Each corner post of a 750 kg machine ends 110 mm above the floor. It needs one piece that joins it to a levelling foot and to a castor.

Requirements, from the post's axis:
- Post: 80 x 80 mm aluminium profile, with four cores for M8 threads at ±20, ±20 and a 26 mm square void in the middle.
- Levelling foot: M16 stud on the post's axis, 100 mm pad. The stud may rise into the void.
- Swivel castor: four M6 screws on a 48 x 48 mm square, fixed from below through its 4 mm top plate. The wheel sweeps a 57 mm radius about the swivel axis and trails it by 18 mm. It must never touch the pad.
- On an uneven floor two opposite castors can carry everything, 3,680 N each.
- The underside must stay clear for the foot's lock nut.
- 48 a year, for indoor use.

Pad radius 50, wheel sweep 57 and a 3 mm gap put the castor's axis 110 mm from the post's. The plate is therefore 80 mm wide, like the post, and 184 mm long.

The worst load comes with the wheel trailing outward, 128 mm from the post's axis and 88 mm beyond its edge. The moment is 3,680 x 88 = 324 N m. At the post's edge the section is 80 x 15.88 mm, so the stress is 96 MPa, well below the 235 MPa yield of S235. That thickness also gives the M16 thread about one diameter of length.

Four M8 screws go up into the post's cores. Their heads are countersunk, which keeps the underside flat around the lock nut. The castor's M6 holes are tapped through.

I laser-cut the outline with 5 mm corners, then drill and tap. Tumbling breaks the edges, and zinc keeps off rust.

The model, in build123d:

```python
"""Foot plate."""

from typing import NamedTuple
from build123d import *

PZ = Vector(0, 0, 1)
NZ = -PZ
CUT = Mode.SUBTRACT
STANDING, HANGING = (Align.CENTER, Align.CENTER, Align.MIN), (Align.CENTER, Align.CENTER, Align.MAX)


class Span(NamedTuple):
    lo: float
    hi: float
    mid = property(lambda s: (s.lo + s.hi) / 2)
    size = property(lambda s: s.hi - s.lo)


class Block:
    """A box by its three spans; a single number is a size centred on the origin."""

    def __init__(self, x, y, z):
        self.x, self.y, self.z = (Span(*sorted(s)) if isinstance(s, tuple) else Span(-s / 2, s / 2) for s in (x, y, z))


class Screws(NamedTuple):
    """One bolted joint. Each place is the seat of a head; the tapped piece begins grip below it."""
    size: int
    length: int
    grip: float
    head: str
    places: tuple

    def at(self, *frames):
        return self._replace(places=tuple(Location(f) * p for f in frames for p in self.places))


def screws(size, length, grip, side, points, head="cap"):
    """Screws that enter the tapped piece at the points, with their heads on the given side."""
    return Screws(size, length, grip, head, tuple(Location(Plane(Vector(p) + side * grip, z_dir=side)) for p in points))


def grid(xs, ys, zs):
    return [(x, y, z) for x in xs for y in ys for z in zs]


def pair(offset, about=0):
    return about - offset, about + offset


PITCH = {3: 0.5, 4: 0.7, 5: 0.8, 6: 1, 8: 1.25, 10: 1.5, 16: 2, 20: 1.5, 22: 1.5}
TAP_DRILL = {3: 2.5, 4: 3.3, 5: 4.2, 6: 5, 8: 6.8, 10: 8.5, 16: 14}
CLEARANCE = {3: 3.4, 4: 4.5, 5: 5.5, 6: 6.6, 8: 9, 10: 11}
COUNTERBORE = {3: 6.5, 4: 8, 5: 9.5, 6: 11, 8: 14.5, 10: 17.5}
PLATE_16 = 15.88
FOOT_PLATE = Block(80, (-40, 144), (-PLATE_16, 0))
FOOT_SCREWS = screws(8, 30, PLATE_16, NZ, grid(pair(20), pair(20), [0]), "flat")
FOOT_STUD = 16
CASTOR_Y = 110
CASTOR_SCREWS = screws(6, 16, 4, NZ, grid(pair(24), pair(24, CASTOR_Y), [FOOT_PLATE.z.lo]))


def boss(diameter, starts, way, length, mode=Mode.ADD):
    with Locations(*(Plane(Vector(p), z_dir=way) for p in starts)):
        Cylinder(diameter / 2, length, align=STANDING, mode=mode)


def disc(diameter, z, mode=Mode.ADD):
    boss(diameter, [(0, 0, z[0])], PZ, z[1] - z[0], mode)


def pocket(b, radius, mode=CUT):
    with BuildSketch(Plane((b.x.mid, b.y.mid, b.z.lo))) as outline:
        RectangleRounded(b.x.size, b.y.size, radius)
    extrude(outline.sketch, b.z.size, mode=mode)


def clear(*joints):
    for s in joints:
        with Locations(*s.places):
            Cylinder(CLEARANCE[s.size] / 2, s.grip + 0.01, align=HANGING, mode=CUT)


def sunk(*joints, reach=20):
    """Clearance holes with their counterbores or countersinks."""
    for s in joints:
        clear(s)
        with Locations(*s.places):
            if s.head == "flat":
                Cone(s.size / 2, 1.12 * s.size + 0.02, 0.62 * s.size + 0.02, align=HANGING, mode=CUT)
            else:
                Cylinder(COUNTERBORE[s.size] / 2, reach, align=STANDING, mode=CUT)


def thread_span(s, through=0):
    """Where the thread lies below a screw's seat."""
    return (-through, s.length + 0.6) if s.head == "set" else (s.grip, s.grip + through if through else s.length + 1.5 * PITCH[s.size])


def tap(*joints, through=0, drilled=True):
    """Tapped holes: through so much metal, or blind, with the tap drill's run-out below the thread."""
    for s in joints:
        start, end = thread_span(s, through)
        with Locations(*(p * Pos(0, 0, -start) for p in s.places)):
            Cylinder(s.size / 2, end - start, align=HANGING, mode=CUT)
        if drilled and not through:
            radius = TAP_DRILL[s.size] / 2
            with Locations(*(p * Pos(0, 0, -end - 2 * PITCH[s.size]) for p in s.places)):
                Cylinder(radius, 2 * PITCH[s.size] + 1, align=STANDING, mode=CUT)
                Cone(0, radius, 0.6 * radius, align=HANGING, mode=CUT)


with BuildPart() as plate:
    pocket(FOOT_PLATE, 5, Mode.ADD)
    disc(FOOT_STUD, FOOT_PLATE.z, CUT)  # M16
    sunk(FOOT_SCREWS)
    tap(CASTOR_SCREWS, through=PLATE_16)

result = plate.part
```
